Two ball bearings 6205 (25 x 52 x 15) carry a gearmotor's output shaft in a 52 mm bore. We need the piece that sets how far in the rear one goes.
- Datum: the rear face of the front bearing. A bore circlip 2 mm thick lies against it, and the rear bearing's front face must stop 21 mm behind it.
- The piece stands between circlip and rear bearing, and slides into the 52 mm bore by hand.
- It may touch only the rear bearing's outer ring, whose flat face runs from about 45 to 50 mm diameter; a corner radius of 1 mm takes the rest.
- A sleeve of 31 mm diameter turns inside it with the shaft.
- It takes the push when the rear bearing is pressed in.
- Grease, up to about 110 C; 1,000 a year.

The circlip takes 2 of the 21 mm, so the length is 19, and that is the one size that matters: both ends are faced to it. The outside is 51.9, which leaves 0.1 mm to slide in the bore. A 47 mm bore keeps the end face on the bearing's outer ring and stays 8 mm clear of the turning sleeve.

That leaves a wall of 2.45 mm. Between the spacer's 0.3 mm chamfer and the bearing's corner radius the two touch from 47.6 to 50 mm diameter. That is 184 mm2, so each 1,000 N of pressing force puts only 5.4 MPa on it. Mild steel S235 is ample, with no hardening. I turn it from tube, because boring 47 mm out of solid bar would make chips of four fifths of the metal.

The model, in OpenSCAD:

```openscad
// Outer spacer. z = 0 is its front end, on the circlip, 2 mm behind the front bearing's rear face; z points to the rear.

$fn = 96;

OUTPUT_BEARING = [25, 52, 15];
FLANGE_CLIP = [55, 2.15, 2];
OUTER_SPACER_BORE = 47;
BEARING_SPAN = 36;  // between the bearings' middles: 2150 N on the front one at the rated belt pull, for 20,000 hours
BEARING_GAP = BEARING_SPAN - OUTPUT_BEARING[2];

OUTER_SPACER_L = BEARING_GAP - FLANGE_CLIP[2];  // the circlip holds the front bearing, and the rear one stops on this spacer
OUTER_SPACER_D = OUTPUT_BEARING[1] - 0.1;
OUTER_SPACER_EDGE = 0.3;

// A turned ring's half section, with each corner chamfered by the length edge along its slope-free sides.
module half_section(d, bore, length, edge) {
    polygon([
        [d / 2 - edge, 0],
        [d / 2, edge],
        [d / 2, length - edge],
        [d / 2 - edge, length],
        [bore / 2 + edge, length],
        [bore / 2, length - edge],
        [bore / 2, edge],
        [bore / 2 + edge, 0]
    ]);
}

module spacer() {
    rotate_extrude()
        half_section(OUTER_SPACER_D, OUTER_SPACER_BORE, OUTER_SPACER_L, OUTER_SPACER_EDGE);
}

spacer();
```
